This fairing fills the corner between an inspection robot's end cover and the steering housing beside it. With the origin at the robot's middle on the floor and the end cover toward -y, it sits on the -x side. The end cover offers a flat side at x -124, from y -350 to -287, with a 3 mm wall and two 2.9 × 9.5 mm tapping screws from inside, at y -336, z 335 and y -300, z 370. The steering housing is an octagon 128 mm across flats about x -181, y -240, from z 326 to 376, and doesn't move against the cover. The wheel's carrier turns below z 312. Keep within x -245 and y -370. It sees rain, dust and light knocks, and 100 are needed a year.

The fairing carries no load but knocks, and its outline follows a slanted octagon, so I print it in PA12; at 100 a year a mould would stand idle.

Its inner edges run parallel to the housing's flats, with 1 mm of gap on the end flat and a little under 2 mm on the slanted one. It reaches out to x -194 and stands from z 323 to 386, which leaves 11 mm above the turning carrier.

The outer faces lean in by 1.5 mm above and below a ridge at z 358. The walls and top are 3 mm, but the hollow is straight, so the leaning walls thicken to 4.4 mm at the ridge. The underside is open, so powder falls out and water can't collect.

Along the end cover I leave a solid strip 9 mm thick. The screws reach 6.5 mm past the cover's wall, so pilots of 2.3 mm, 8 mm deep, hold them without breaking through.

The model, in CadQuery:

```python
"""Other wing."""

import cadquery as cq

TAPPING_PILOT = 2.3
SHELL = 3  # wall of the printed covers
NOSE_BACK = 287
NOSE_X = 124
WING_PLAN, WING_Z, WING_BOLTS = [(NOSE_X, -348), (160, -333), (194, -314), (194, -305), (153, -305), (135, -NOSE_BACK), (NOSE_X, -NOSE_BACK)], (323, 386), [(-336, 335), (-300, 370)]
WING_CREASE, WING_LEAN = 358, 1.5  # its outer faces lean in from a ridge at this height


def make_wing():
    leaning = [(u, v + WING_LEAN * (k < 3)) for k, (u, v) in enumerate(WING_PLAN)]
    wing = (
        cq.Workplane("XY", origin=(0, 0, WING_Z[0]))
        .polyline(leaning).close()
        .workplane(offset=WING_CREASE - WING_Z[0])
        .polyline(WING_PLAN).close()
        .workplane(offset=WING_Z[1] - WING_CREASE)
        .polyline(leaning).close()
        .loft(ruled=True)
        .faces(">Z").edges().chamfer(1.5)
    )
    pocket = (
        cq.Workplane("XY", origin=(0, 0, WING_Z[0]))
        .polyline(leaning).close()
        .offset2D(-SHELL, "intersection")
        .extrude(WING_Z[1] - SHELL - WING_Z[0])
        .cut(cq.Workplane("XY", origin=(NOSE_X, -NOSE_BACK, WING_CREASE)).box(18, 200, 200))
    )
    bolts = (
        cq.Workplane("YZ", origin=(NOSE_X, 0, 0))
        .pushPoints(WING_BOLTS)
        .circle(TAPPING_PILOT / 2)
        .extrude(8)
    )
    return wing.cut(pocket).cut(bolts)


result = make_wing().mirror("YZ")
```
